We need the bearing for the last joint of a robot finger, 1,200 a year. The fingertip link turns through about 80° on a fixed, hardened Ø2 pin. Measured along that pin from the joint's middle plane, the link has a Ø3.00 reamed hole from −0.9 to +2.3 mm. Beside it, from −3.88 to −0.93, sits a steel sheave with a Ø3.00 bore, which must turn freely of the link. The fork that holds the pin has its inner faces at ±3.9.

A blocked grip loads the bearing with up to 700 N in all. Part of that, up to 320 N, comes in through the sheave. Movement is slow and intermittent, indoors, with grease at assembly only.

The link's hole is only 3.2 mm long. A bush of that length would bear only the link's share: with 320 N in the sheave, that is (700 − 320) / (2 × 3.2) = 59 MPa. But with the joint nearly straight, the tendon's two pulls on the sheave almost cancel, and the link's share nears the whole 700 N: 700 / (2 × 3.2) = 109 MPa, too much for greased bronze at about 80. A short bush would also leave the sheave's Ø3.00 bore loose on the Ø2 pin. So one sleeve runs on under the sheave as well. At 6.18 mm long it bears 57 MPa on average, and it ends just short of the fork's cheek.

It is turned from phosphor bronze, which runs well on a hardened pin with little grease. The outside has two diameters. The part in the link is 3.03 mm, a 0.03 press fit. The part under the sheave is 2.96, which leaves 0.04 for the sheave to turn. A short taper between the two leads the bush into its hole.

The bore is 2.03. Pressing closes it slightly, so it is sized with a ball once the bush is in place.

The model, in build123d:

```python
"""End bush."""

from collections import namedtuple
from build123d import *

PLAY = 0.03
LEAD_IN = 0.3
Hinge = namedtuple("Hinge", "arm pin bush hub mandrel depth bar")
CURL_HINGE = Hinge(4.7, 2, 3, 4.2, 3.8, 5.5, (5.5, 7.5))
Stack = namedtuple("Stack", "hinge sheaves tongue end")  # what lies along the pin: the sheaves' middles, the link's two faces, and the end of its hole
END_STACK = Stack(CURL_HINGE, (-2.4,), (-0.9, 2.3), 2.3)
SHEAVE_W = 2.95
JOURNAL_PLAY = 0.04


def outline(points, mode=Mode.ADD):
    turn = sum(a[0] * b[1] - b[0] * a[1] for a, b in zip(points, [*points[1:], points[0]]))
    Polygon(*(points if turn > 0 else points[::-1]), align=None, mode=mode)


def sleeve_profile(stack):
    """A joint's bush: tight in the link, and beside it a journal for the sheaves. It runs on the joint's hardened pin; all is greased."""
    h, first, last = stack.hinge, stack.sheaves[0] - SHEAVE_W / 2, stack.sheaves[-1] + SHEAVE_W / 2
    bore, journal, seat_r = (h.pin + PLAY) / 2, (h.bush - JOURNAL_PLAY) / 2, (h.bush + PLAY) / 2
    beyond = [(journal, stack.end), (journal, last)] * (last > stack.end)
    return [(bore, first), (journal, first), (journal, stack.tongue[0]), (seat_r, stack.tongue[0] + LEAD_IN), (seat_r, stack.end), *beyond, (bore, max(last, stack.end))]


profile = sleeve_profile(END_STACK)

with BuildPart() as part:
    with BuildSketch(Plane.XZ):
        outline(profile)
    revolve(axis=Axis.Z)

result = part.part
```
